This conductor joins the two outermost poles of one phase in 15 kV air-insulated switchgear, passing behind the other two phases. It carries 600 A continuously in still air. Datum is the middle of the line between the two pole terminals: x runs across, y to the rear. The terminals are flat faces at y = 0, x = ±655 mm, each with one M12 bolt. Two insulators support it at y = 395, x = ±265, each by two M10 bolts 50.8 mm apart in x. Two more supports have flat faces at x = ±612, facing inward, with an M10 bolt at y = 131. The next phase reaches out to x = ±417 near the terminals and back to y = 197. Keep 178 mm from it, and 152 mm from the earthed wall at y = 560. One per unit, 300 a year.

The supports and the neighbouring phase call for a wide U with its feet turned outward. I use aluminium 1350 bar section, 50 x 10 mm. 600 A over 500 mm² is 1.2 A/mm², and beside a 13.5 mm terminal hole 600 / 365 = 1.6 A/mm².

The legs lie against the inward faces at x = ±612, so their inner faces are at ±602, 185 mm from the next phase. The rear run's front face is at y = 385, which leaves 188 mm. Its back face sits on the insulators, 165 mm from the wall.

The blank is cut by laser and bent four times, with an inside radius of 15 mm, one and a half thicknesses. Every hole is cut in the flat. The edges are brushed round, and the bar stays bare; its joint faces are brushed and greased at assembly so that they don't oxidise.

The model, in CadQuery:

```python
"""Outer bus."""

import cadquery as cq

SHEET = 3  # 11 gauge
CLEARANCE = {4: 4.2, 6: 6.6, 8: 9, 10: 11, 12: 13.5, 16: 17}  # holes by bolt or rivet
WALL_Y = 650
INNER_Y = WALL_Y - SHEET
PITCH, BAY_X = 260, 395
POLES = (BAY_X - PITCH, BAY_X, BAY_X + PITCH)
POST_H = 165
POST_CIRCLE = 50.8
POST_BOLTS = (-POST_CIRCLE / 2, POST_CIRCLE / 2)
BAR_W = 50
BUS_T = 10
PLATE_T = 8
BAR_BEND = 1.5
BUS_JOG = 48
BUS_END = 22
BUS_POST_Y = 218
FRAME_Y = 260
TERMINAL_Y = FRAME_Y - POST_H


def both_sides(half):
    """A run of points from the middle outward, with its mirror image before it."""
    return [*[(-u, *rest) for u, *rest in half[::-1]], *half]


LINK_BACK = TERMINAL_Y - PLATE_T  # the terminals' faces, from the cabinet's middle; the bar's own y = 0 lies here


def bus_bar(pole, run_y):
    """Joins the two poles of one phase, round the back of the phases between them."""
    foot, leg, run = BUS_T / 2, pole - BUS_JOG, run_y - LINK_BACK
    end = pole + BUS_END
    outer = both_sides([(leg + foot, run + foot), (leg + foot, BUS_T), (end, BUS_T)])
    inner = both_sides([(leg - foot, run - foot), (leg - foot, 0), (end, 0)])

    def at_bend(edge):
        return abs(edge.Center().x) < end - 1

    def inside(edge):
        return foot < edge.Center().y < run

    bend = BAR_BEND * BUS_T
    return (
        cq.Workplane("XY")
        .polyline(outer + inner[::-1])
        .close()
        .extrude(BAR_W / 2, both=True)
        .edges("|Z")
        .filter(lambda e: at_bend(e) and inside(e))
        .fillet(bend)
        .edges("|Z")
        .filter(lambda e: at_bend(e) and not inside(e))
        .fillet(bend + BUS_T)
        .copyWorkplane(cq.Workplane("XZ"))
        .pushPoints([(-pole, 0), (pole, 0)])
        .circle(CLEARANCE[12] / 2)
        .cutThruAll()
        .copyWorkplane(cq.Workplane("YZ"))
        .center(BUS_POST_Y - LINK_BACK, 0)
        .circle(CLEARANCE[10] / 2)
        .cutThruAll()
    )


result = (
    bus_bar(POLES[2], INNER_Y - POST_H - BUS_T / 2)
    .copyWorkplane(cq.Workplane("XZ"))
    .pushPoints([(side * (POLES[0] + PITCH / 2) + u, 0) for side in (-1, 1) for u in POST_BOLTS])
    .circle(CLEARANCE[10] / 2)
    .cutThruAll()
)
```
